The rotor of a 40 mm exhaust fan needs its blades. They must move 5 l/s against 250 Pa at 19,000 rpm, on a 9 W motor.

Heights are from the fan frame's outlet face, along the shaft; air comes from above.

- Steel rotor cup to fit over: 21 mm across, from 8.8 to 24.5, closed at the top with a 0.8 mm edge radius. Seen from above, it turns anticlockwise.
- Fixed motor housing below: 23.6 mm across, up to 8.0.
- Duct: bore 37.5 mm at 0, widening evenly to 38.0 at 28, where the frame ends.
- Seven fixed supports cross the duct below 8.
- The assembled rotor is balanced by adding putty.
- Air up to 55 °C, flame class V-0.
- Yearly need: 300,000.

Blade tips run at π × 0.037 × 19,000 / 60 = 37 m/s, close to the duct, so the part must be round and stay so. PBT-GF30 V0, gated in the middle of the hub, suits that.

The tips are 37 mm across and leave 0.34 to 0.46 mm to the duct over the blades' height, 10 to 23.5 mm. The hub is 23.6 mm, in line with the housing below.

There are five blades, which pass the seven supports one at a time. Trimmed at both ends, each covers 58° of its 72° share, so none overlaps the next along the axis and a straight-pull mould without slides will do.

Inside, the bore leaves 0.08 mm a side at the closed end for glue and opens toward the mouth. Ten crush ribs overlap the cup by 0.05 there and centre it.

A ring of pockets in the hub's top, 2 mm wide and 1.2 deep, takes the putty. The air performance is still to be tested.

The part in CadQuery (millimetres):

```python
"""Impeller."""

import math

import cadquery as cq

FAN_T = 28
CUP_D = 21
CUP_Z = 8.8
CUP_TOP = 24.5
BITE, GLUE = 0.05, 0.08  # a side: what crush ribs overlap in a press fit, and the least gap for glue
HUB_D, HUB_TOP, TIP_D, BLADES = 23.6, 27, 37, 5
POCKET_R, POCKET_W, POCKET_DEPTH = 9, 2, 1.2  # for balancing putty
BLADE = [(10, 0, 1.1), (14.5, 14, 1.4), (18.5, 29, 1.7), (21.5, 44, 2), (23.5, 58, 2)]  # height, angle, width


def under_blade(margin=0):
    """The room beneath one blade, from its middle surface round to where the mould's halves meet."""
    (foot, *_), (top, lead, _) = BLADE[0], BLADE[-1]
    sections = []
    for z, start, _ in BLADE:
        end = lead + 2 + 7 * (top - z) / (top - foot) - margin
        corners = [
            cq.Vector(r * math.cos(math.radians(a)), r * math.sin(math.radians(a)), z)
            for r, a in ((8, start), (25, start), (25, end), (8, end))
        ]
        sections.append(cq.Wire.makePolygon(corners, close=True))
    return cq.Workplane(obj=cq.Solid.makeLoft(sections))


hub, cup = HUB_D / 2, CUP_D / 2

sections = [
    cq.Workplane(origin=(0, 0, z))
    .polarArray((CUP_D + TIP_D) / 4 + 0.6, angle, 360, 1)
    .rect((TIP_D - CUP_D) / 2, width)
    .val()
    for z, angle, width in BLADE
]
blade = cq.Workplane(obj=cq.Solid.makeLoft(sections)).intersect(
    cq.Workplane().cylinder(FAN_T, TIP_D / 2, angle=BLADE[-1][1], centered=(True, True, False))
)

pad = (  # beneath a blade the hub is drafted the other way
    cq.Workplane("XZ")
    .polyline([(cup + 0.5, CUP_Z), (hub + 0.05, CUP_Z), (hub + 0.5, CUP_TOP), (cup + 0.5, CUP_TOP)])
    .close()
    .revolve(360, (0, 0), (0, 1))
    .intersect(under_blade())
)

impeller = (  # glue fills the drafted gap round the cup
    cq.Workplane("XZ")
    .polyline([
        (cup + 0.3, CUP_Z), (hub - 0.05, CUP_Z), (hub, BLADE[0][0]), (hub - 0.25, HUB_TOP), (0, HUB_TOP),
        (0, CUP_TOP), (cup + GLUE, CUP_TOP),
    ])
    .close()
    .revolve(360, (0, 0), (0, 1))
    .faces(">Z")
    .edges()
    .fillet(1)
)

rib = cq.Solid.makeCone(0.38, 0.5, 12)
ribs = (  # crush ribs centre it
    cq.Workplane(origin=(0, 0, CUP_TOP - 12))
    .polarArray(cup - BITE + 0.5, 0, 360, 2 * BLADES)
    .eachpoint(lambda loc: rib.moved(loc), True)
)
for r in ribs.vals():
    impeller = impeller.union(cq.Workplane(obj=r))

spokes = (
    cq.Workplane(origin=(0, 0, HUB_TOP))
    .polarArray(POCKET_R, 90 / BLADES, 360, 2 * BLADES)
    .rect(2 * POCKET_W, 0.9)
    .extrude(-POCKET_DEPTH)
)
pockets = (  # a ring of pockets for balancing putty
    cq.Workplane(origin=(0, 0, HUB_TOP))
    .circle(POCKET_R + POCKET_W / 2)
    .circle(POCKET_R - POCKET_W / 2)
    .extrude(-POCKET_DEPTH)
    .cut(spokes)
)
impeller = impeller.cut(pockets)

vane = blade.union(pad)
for i in range(BLADES):
    impeller = impeller.union(vane.rotate((0, 0, 0), (0, 0, 1), i * 360 / BLADES))

result = impeller
```
